An M4 bolt crosses each arm of a folding drone, and three electric leads have to pass it inside the tube. Whenever the arm folds, they slide a little over the bolt. Its thread would cut their insulation, so it needs a cover.

The bolt goes square through a socket of 33.5 mm outside diameter and the arm tube bonded into it, whose bore is 28.4 mm. All the cross holes are 6.1 mm. A button head bears on one side and a locknut on the other; together they clamp with at most 1 kN. The bond carries the arm's loads.

The cover is pushed in from outside after the tube is fitted, and the bolt follows. Some spray gets in. Quantity: 1,600 a year.

A plain piece of drawn tube does this: 6061 aluminium, 6 mm outside with a 0.8 mm wall, sawn to length. It slides into the 6.1 mm holes, and its 4.4 mm bore passes the M4 bolt.

The length is 33.5 mm, equal to the socket's diameter. Head and nut therefore bear on the ends of the sleeve as well as on the socket, and the thin arm tube isn't squeezed oval. Even if the sleeve takes all the clamping force, 1,000 N on 13 mm² is 77 MPa, under a third of the alloy's yield.

Tumbling takes the burrs off the sawn ends. The leads then meet only a smooth round surface.

The model, in CadQuery:

```python
"""Bolt sleeve."""

import cadquery as cq

SOCKET_D = 33.5
SLEEVE_D = 6
SLEEVE_WALL = 0.8


def tube(d, wall, start, end):
    """A tube along z."""
    return (
        cq.Workplane("XY")
        .workplane(offset=start)
        .circle(d / 2)
        .circle(d / 2 - wall)
        .extrude(end - start)
    )


BOLT_SLEEVE = (SLEEVE_D, SLEEVE_WALL, -SOCKET_D / 2, SOCKET_D / 2)  # keeps the arm's leads off the thread of its bolt

result = tube(*BOLT_SLEEVE)
```
